A drone's main plate joins arms, legs and battery bay. Mm from centre, x across, y aft; 150 a year.

M3 clearance holes:
- arms: radii 99 and 112 on the diagonals
- deck (±40, ±40); power board (±30.5, ±45.5)
- leg sockets, each clamped over 24 × 46: x ±72.7 and ±83.7, y ±17.5
- bay rails: x ±60.5, y −85, −10, 85

Openings:
- pack sockets at (±31, 107): 23 × 11, screws 31 apart
- grommets, 12 diameter, (±11, −100.5)
- door hook, 20 × 3, y 112.5
- anchor for a 20 wide strap, y 82 to 93

Limits:
- Shell wall 1.6 thick, drafted 0.3 outward at this level from outside corners (±98, ±34), (±108, ±60), (±65, ±134), (±35, ±120), rounded 16 at the two outer, 26 at the others.
- Landing: 127 N up at x ±198. Shell ribs bear from x 91; rails, 6 wide, lie below.

Landing settles the material. The foot's 127 N levers about the shell's ribs and puts some 400 N on the rail, 5.7 mm inboard of the clamped area round the socket. Over a 46 mm width of 2 mm plate that is about 75 MPa. 7075 carries it with plenty in hand; phenolic laminate would be near its strength.

A laser cuts everything in one pass, so many holes cost little. The outline follows the shell's inside with about 0.6 mm of play.

Three windows, 96 mm wide, take out about 75 g. Between them two 17 mm crossbars remain, just where the deck posts and power board screw down. Solid bands along both sides carry the legs and rails. Behind the rear window an 8 mm bar, with a slot on its far side, holds the strap. Window corners have 6 mm radii to keep stress down.

CAD program (CadQuery, mm):

```python
"""Floor."""

import math
import cadquery as cq


def sin(angle):
    return math.sin(math.radians(angle))


def cos(angle):
    return math.cos(math.radians(angle))


def polar(radius, *angles):
    return [(radius * cos(a), radius * sin(a)) for a in angles]


def mirrored(*quarter):
    """A quarter's points, repeated anticlockwise in all four quarters."""
    half = [*quarter, *((-x, y) for x, y in reversed(quarter))]
    return [*half, *((-x, -y) for x, y in half)]


ARM_Z = 390
ARM_ANGLES = (45, 135, 225, 315)
THICK, THIN = 2, 1.5
CLEAR = {2: 2.2, 2.5: 2.7, 3: 3.4, 4: 4.5}
SHELL_PLAN = mirrored((98, 34), (108, 60), (65, 134), (35, 120))
SHELL_WALL = 1.6
LOBE_R = 16
RECESS_R = 26
HATCH_PLAY = 0.3
FRAME_BOLT_R = (99, 112)
FRAME_GAP = 30
FLOOR_Z = ARM_Z - FRAME_GAP / 2 - THICK
DECK_POSTS = mirrored((40, 40))
PLATE_CORNER_R = 3
FLOOR_WINDOWS, FLOOR_WINDOW_W = ((-91, -51), (-34, 34), (51, 82)), 96  # from y to y
GROMMET_X = 11
GROMMET_Y = -100.5
GROMMET_HOLE = 12
FLOOR_GROMMETS = [(GROMMET_X, GROMMET_Y), (-GROMMET_X, GROMMET_Y)]
BAY_W = 130
RAIL = 6  # square bar in the four corners
RAIL_X = BAY_W / 2 - THIN - RAIL / 2
RAIL_PLATE_Y = (-85, -45, 85)
PAYLOAD_Y = (-10, 60)  # further holes in the rails; the floor's middle rail screws use the first
DOOR_PLAY = 0.3
HOOK_Y = 112.5
HOOK_W = 20
HOOK_T = 3
PACK_X = 31
STRAP_W = 20
STRAP_T = 1.5
STRAP_BAR = 8
XT90_W = 23
XT90_T = 11
XT90_SCREWS = 31
XT90_Y = 107
POWER_SCREWS = mirrored((30.5, 45.5))
LEG_SPLAY, TRACK = 18.5, 396
SKID_CAP_D = 30
SKID_Z = SKID_CAP_D / 2
LEG_L = (FLOOR_Z - SKID_Z) / cos(LEG_SPLAY)
LEG_X = TRACK / 2 - LEG_L * sin(LEG_SPLAY)
LEG_SCREWS = mirrored((5.5, 17.5))


def corner(plate, x, y):
    return plate.edges("|Z").edges(cq.selectors.NearestToPointSelector((x, y, THICK / 2))).val()


def grown(points, by):
    """The corners of an anticlockwise outline whose sides have moved out."""
    out = []
    for a, b, c in zip([points[-1], *points], points, [*points[1:], points[0]]):
        n, m = (cq.Vector(q[1] - p[1], p[0] - q[0]).normalized() for p, q in ((a, b), (b, c)))
        p = cq.Vector(*b) + (n + m) * (by / (1 + n.dot(m)))
        out.append((p.x, p.y))
    return out


def shell_plate(by):
    """Four round lobes, with a recess between each two."""
    corners = grown(SHELL_PLAN, by)
    plate = cq.Workplane("XY").polyline(corners).close().extrude(THICK)
    for places, radius in ((corners[1::4] + corners[2::4], LOBE_R + by), (corners[0::4] + corners[3::4], RECESS_R - by)):
        plate = plate.newObject([corner(plate, x, y) for x, y in places]).fillet(radius)
    return plate


def window(width, height, radius, x, y):
    """A cutter for a rectangular opening with round corners."""
    return cq.Workplane("XY").center(x, y).rect(width, height).extrude(THICK).edges("|Z").fillet(radius)


FRAME_BOLTS = [p for a in ARM_ANGLES for r in FRAME_BOLT_R for p in polar(r, a)]
LEG_BOLTS = [(s * (LEG_X + x), y) for s in (1, -1) for x, y in LEG_SCREWS]
UPPER_RAIL_BOLTS = [(s * RAIL_X, y) for s in (1, -1) for y in (RAIL_PLATE_Y[0], PAYLOAD_Y[0], RAIL_PLATE_Y[2])]
XT90_BOLTS = [(s * PACK_X + t * XT90_SCREWS / 2, XT90_Y) for s in (1, -1) for t in (1, -1)]
FLOOR_HOLES = [*FRAME_BOLTS, *DECK_POSTS, *POWER_SCREWS, *LEG_BOLTS, *UPPER_RAIL_BOLTS, *XT90_BOLTS]
STRAP_BAR_Y = FLOOR_WINDOWS[2][1] + STRAP_BAR / 2

floor = shell_plate(-SHELL_WALL - HATCH_PLAY)
for front, rear in FLOOR_WINDOWS:
    floor = floor.cut(window(FLOOR_WINDOW_W, rear - front, 2 * PLATE_CORNER_R, 0, (front + rear) / 2))
for x in (PACK_X, -PACK_X):
    floor = floor.cut(window(XT90_W + 0.4, XT90_T + 0.4, 1.6, x, XT90_Y))
floor = (
    floor
    .cut(window(STRAP_W + 2, 2 * STRAP_T, 1, 0, STRAP_BAR_Y + STRAP_BAR / 2 + STRAP_T))
    .cut(window(HOOK_W + 2, HOOK_T + 2 * DOOR_PLAY, 1, 0, HOOK_Y))
    .cut(cq.Workplane("XY").pushPoints(FLOOR_GROMMETS).circle(GROMMET_HOLE / 2).extrude(THICK))
    .cut(cq.Workplane("XY").pushPoints(FLOOR_HOLES).circle(CLEAR[3] / 2).extrude(THICK))
)

result = floor
```
